The battery of our bait boat lies on a slope, so that it can be drawn up and out through a hatch. You're designing what it lies on. One per boat, 1,000 a year.

Datum: the pack's lowest edge, at its forward end. From there it rises aft at 25 degrees; lengths are along the slope. The pack is 120 x 70 x 45 mm and weighs 0.78 kg, on a 3 mm foam mat. It must stay put in a 5 g bump, 38 N either way, yet lift over the upper end by hand. A 20 mm strap goes round pack and tray at 103. The chassis is a channel 74 mm wide inside; its walls have 3.6 mm holes at 52 and 78, 13.5 below the pack's underside. A sonar transducer's hand nut, 28 mm across, stands below, upright under the point at 104 and 7 mm to port of the pack's middle. With the pack out, it must come out upward past your part. Expect damp.

The pack needs a floor, two ends and a firm hold on the channel's walls. One blank of 2 mm 5052 aluminium, laser-cut and bent, gives all of them and stands the damp.

The forward end stands 22 mm above the pack's underside as a stop, since the pack leans on it. Taking the whole 38 N at its top edge, 25 mm above the tray's floor, it sees 38 x 25 / 43 = 22 MPa. The upper end has a lip only 7 mm high, so a hand lifts the pack over it; the strap does the rest. Each end leaves the pack 0.5 mm.

Two cheeks bend down between 44 and 86 and measure 73.4 mm over their outsides. If they filled the 74 mm channel, they would have no play in it: with tray and channel each bent to within 0.3 mm, the tray could be 0.6 mm too wide to go in. The screws draw cheeks and walls together. Each has two 2.3 mm pilots behind the chassis's holes for tapping screws. Elsewhere the floor is 64 mm wide, and at the strap it narrows to 58, so the strap cannot creep along.

A window from 62 to 110, 44 wide, lets fingers turn the sonar nut, shift it forward and lift it out. The tray is tumbled, because pack and strap rub on it.

CAD program (FreeCAD, mm):

```python
"""Battery tray, drawn with its floor level. The origin is the middle of the pack's lowest edge; -x runs aft, up the slope, and z = 0 is the pack's underside. It has a stop ahead of the pack, a lip astern of it, and two cheeks that are screwed to the chassis's walls."""

import FreeCAD as App
import Part
from FreeCAD import Vector

SHEET_T, SHEET_R = 2, 2
CHASSIS_HALF = 37
CHEEK_PLAY = 0.3  # between each cheek and the chassis's wall: tray and channel are each bent to within 0.3
PILOT = 2.3
BATTERY_SIZE, MAT_T = (120, 70, 45), 3
TRAY_PLAY, TRAY_STOP, TRAY_LIP, TRAY_HALF = 0.5, 22, 7, 32  # room at each end of the pack; heights of the forward stop and the aft lip, and their half width
TRAY_CHEEK, TRAY_SCREWS, TRAY_WINDOW = (44, 86, 16), ((52, 78), 10.5), (62, 110, 44)  # along the tray from the pack's foot, then depth or width
BELT_AT = 103
BELT_W = 20
BELT_WAIST = 29


def bent(points, thickness, radius):
    """The section of a bent sheet, from the corners of its middle line."""
    # the bends are square and all turn the same way
    middle = radius + thickness / 2
    sides, starts, ends = [], [], []
    for r in (radius, radius + thickness):
        inward = middle - r
        start = points[0] + (points[2] - points[1]).normalize() * inward
        starts.append(start)
        side = []
        for before, corner, after in zip(points, points[1:], points[2:]):
            u = (corner - before).normalize()
            v = (after - corner).normalize()
            centre = corner + (v - u) * middle
            first, last = centre - v * r, centre + u * r
            side.append(Part.LineSegment(start, first).toShape())
            side.append(Part.Arc(first, centre + (u - v).normalize() * r, last).toShape())
            start = last
        end = points[-1] - u * inward
        side.append(Part.LineSegment(start, end).toShape())
        ends.append(end)
        sides.append(side)
    inner, outer = sides
    start_edge = Part.LineSegment(starts[1], starts[0]).toShape()
    end_edge = Part.LineSegment(ends[0], ends[1]).toShape()
    return Part.Face(Part.Wire(inner + [end_edge] + outer[::-1] + [start_edge]))


def rounded_cutter(x, y, length, width, radius):
    """A block through the tray's floor, centred on x and y, with rounded upright edges."""
    block = Part.makeBox(length, width, 2 * SHEET_T, Vector(x - length / 2, y - width / 2, z - SHEET_T))
    return block.makeFillet(radius, [e for e in block.Edges if e.BoundBox.ZLength > SHEET_T])


TRAY_HOLES = [(-along, -MAT_T - TRAY_SCREWS[1]) for along in TRAY_SCREWS[0]]


def tray_window():
    """A hand reaches the transducer's nut through it."""
    first, last, width = TRAY_WINDOW
    return rounded_cutter(-(first + last) / 2, 0, last - first, width, 8)


z, half, (first, last, deep) = -MAT_T - SHEET_T / 2, CHASSIS_HALF - CHEEK_PLAY - SHEET_T / 2, TRAY_CHEEK
front, aft = TRAY_PLAY + SHEET_T / 2, -BATTERY_SIZE[0] - TRAY_PLAY - SHEET_T / 2
spine = bent([Vector(px, -TRAY_HALF, pz) for px, pz in [(front, TRAY_STOP), (front, z), (aft, z), (aft, TRAY_LIP)]], SHEET_T, SHEET_R)
cheeks = bent([Vector(-last, py, pz) for py, pz in [(-half, -MAT_T - deep), (-half, z), (half, z), (half, -MAT_T - deep)]], SHEET_T, SHEET_R)

tray = spine.extrude(Vector(0, 2 * TRAY_HALF, 0))
tray = tray.fuse(cheeks.extrude(Vector(last - first, 0, 0))).removeSplitter()

cutters = [tray_window()]
for side in (-1, 1):
    cutters.append(rounded_cutter(-BELT_AT, side * (BELT_WAIST + 5), BELT_W + 1, 10, 1))
for hole_x, hole_z in TRAY_HOLES:
    cutters.append(Part.makeCylinder(PILOT / 2, 2 * CHASSIS_HALF, Vector(hole_x, -CHASSIS_HALF, hole_z), Vector(0, 1, 0)))
for cutter in cutters:
    tray = tray.cut(cutter)

result = tray.removeSplitter()
Part.show(result)
```
